Behind a drone's engine bay wall, which is polycarbonate and softens near 145 °C, hang two hot silencers, one to each side. Design the part that protects the wall from one of them; both sides take the same part, 120 a year in all. Sizes are from the crankshaft's axis. The silencer is 48 mm across, with its axis 95 mm out and 77 mm down, and on the closer side its end is only 9 mm from the wall. Engine mount holes in the wall reach 64 mm out. An air scoop cuts into the wall above: 36 mm below the axis, its edge is about 118 mm out. The wall's flat ends near the rounded lower corner of the pod, about 90 mm down.

Most of the heat arrives as radiation, and bare aluminium throws back about nine tenths of it. It also spreads what it does take in, so no spot of the plastic under it takes the heat of the hot end alone. A sheet of 0.5 mm is enough, because it carries no load; it lies bonded on the wall and takes almost none of the 9 mm gap.

I cut it flat by laser from 5052-H32, which stands the weather without paint. The inner edge is 68 mm out and clears the mount holes by 4 mm. The outer and lower edges follow the pod's outline, with its large radius at the bottom corner, and their last 5 mm stand free over the pod's rounded edge. A sheet that stayed on the flat, with both edges 7 mm further in, would leave a strip of bare plastic that wide opposite the silencer, whose end reaches past the pod's outline. The top is 40 mm below the crankshaft, which keeps the sheet clear of the scoop: at 36 mm it would reach 123 mm out, past the scoop's edge at 118 mm. Being flat, it serves both sides when turned over. The wall's temperature still has to be measured on a running engine.

CAD program (build123d, mm):

```python
"""Heat shield. Faces the rear wall ahead of a silencer; x runs outward along the wall from the crankshaft's axis, and z runs up, with that axis at z = 492."""

import math
from bisect import bisect
from build123d import *

BODY_ROWS = [(700, 343, 173, 32, 503, 204, 100, 8, 627, 5), (860, 343, 173, 26, 492, 200, 40, 13, 627, 5), (1040, 343, 166, 26, 492, 198, 30, 14, 627, 5), (1300, 343, 141, 26, 492, 183, 30, 13, 627, 5), (1505, 343, 126, 26, 492, 165, 30, 11, 627, 6),
             (1560, 346, 124, 26, 492, 160, 30, 10, 624, 9), (1700, 363, 118, 28, 492, 146, 30, 8, 615, 20), (1880, 395, 112, 32, 492, 128, 30, 4, 602, 35)]
POD_END = 1869
CROWN = 2
SHIELD_T = 0.5
ENGINE_Z = 492
ENGINE_SQUARE = 96
MOUNT_HOLE = 32
PITCH = {2.5: 0.45, 3: 0.5, 4: 0.7, 5: 0.8, 6: 1, 8: 1.25, 12: 1, 16: 1, 19: 1, 56: 2}
CUT = Mode.SUBTRACT


def sin(a):
    return math.sin(math.radians(a))


def cos(a):
    return math.cos(math.radians(a))


def tan(a):
    return math.tan(math.radians(a))


def drill(bores):
    holes = []
    for at, way, d, depth, thread in bores:
        steps = [(d, thread), (d - PITCH[d], depth)][:1 + (depth > thread)] if thread else [(d, depth)]
        holes += [Solid.make_cylinder(size / 2, length, Plane(at, z_dir=way)) for size, length in steps]
    if holes:
        add(holes, mode=CUT)


def rounded(points):
    """A face through (x, y) or (x, y, corner radius)."""
    with BuildSketch() as shape:
        Polygon(*[p[:2] for p in points], align=None)
        for x, y, radius in (p for p in points if len(p) > 2):
            fillet(shape.vertices().sort_by_distance((x, y, 0))[0], radius)
    face = shape.face()
    return face if face.normal_at().Z > 0 else -face


def rib(sketch, thickness, bores=()):
    with BuildPart() as part:
        extrude(Plane.XZ * sketch, thickness / 2, both=True)
        drill(bores)
    return part.part


def blend(rows, x):
    """The row at x, on curves that pass through the given rows and never overshoot them."""
    rates = [[(v - u) / (b[0] - a[0]) for u, v in zip(a, b)] for a, b in zip(rows, rows[1:])]
    slopes = [rates[0], *([2 * p * q / (p + q) if p * q > 0 else 0 for p, q in zip(a, b)] for a, b in zip(rates, rates[1:])), rates[-1]]
    k = min(max(bisect([r[0] for r in rows], x) - 1, 0), len(rows) - 2)
    h = rows[k + 1][0] - rows[k][0]
    t = (x - rows[k][0]) / h
    return [(1 + 2 * t) * (1 - t) ** 2 * a + t * (1 - t) ** 2 * h * p + t * t * (3 - 2 * t) * b + t * t * (t - 1) * h * q for a, b, p, q in zip(rows[k], rows[k + 1], slopes[k], slopes[k + 1])]


def pod_corners(rows, x, inset=0, past=0):
    """The right half of the section at x as (y, z, corner radius), from the keel to the top; it reaches past the middle by past."""
    def lines(x):
        _, belly, belly_w, _, crease, w, _, lean, top, _ = blend(rows, x)
        lower = math.degrees(math.atan2(w - belly_w, crease - belly - belly_w * tan(CROWN)))
        normals = [(sin(CROWN), -cos(CROWN)), (cos(lower), -sin(lower)), (cos(lean), sin(lean)), (sin(CROWN), cos(CROWN))]
        return list(zip(normals, [(0, belly), (w, crease), (w, crease), (0, top)]))

    sides, grown = [], []
    for ((a, b), (y, z)), (_, (y1, z1)) in zip(lines(x), lines(x + 0.01)):
        grown.append(inset * math.hypot(1, (a * (y1 - y) + b * (z1 - z)) / 0.01))
        sides.append((a, b, a * y + b * z - grown[-1]))
    row = blend(rows, x)
    meet = [((c * e - b * f) / (a * e - b * d), (a * f - c * d) / (a * e - b * d), max(row[k] - g, 1)) for (a, b, c), (d, e, f), k, g in zip(sides, sides[1:], (3, 6, 9), map(min, grown, grown[1:]))]
    keel, top = ((-past, (c + a * past) / b) for a, b, c in (sides[0], sides[3]))
    return [keel, *meet, top]


keel, (y0, z0, radius), (y1, z1, _), *_ = pod_corners(BODY_ROWS, POD_END - 5)  # the pod's outline, where its rear edge begins to round
inner, top = (ENGINE_SQUARE + MOUNT_HOLE) / 2 + 4, ENGINE_Z - 40

result = rib(rounded([(inner, keel[1] + inner * tan(CROWN), 3), (y0, z0, radius), (y0 + (y1 - y0) * (top - z0) / (z1 - z0), top, 3), (inner, top, 3)]), SHIELD_T)
```
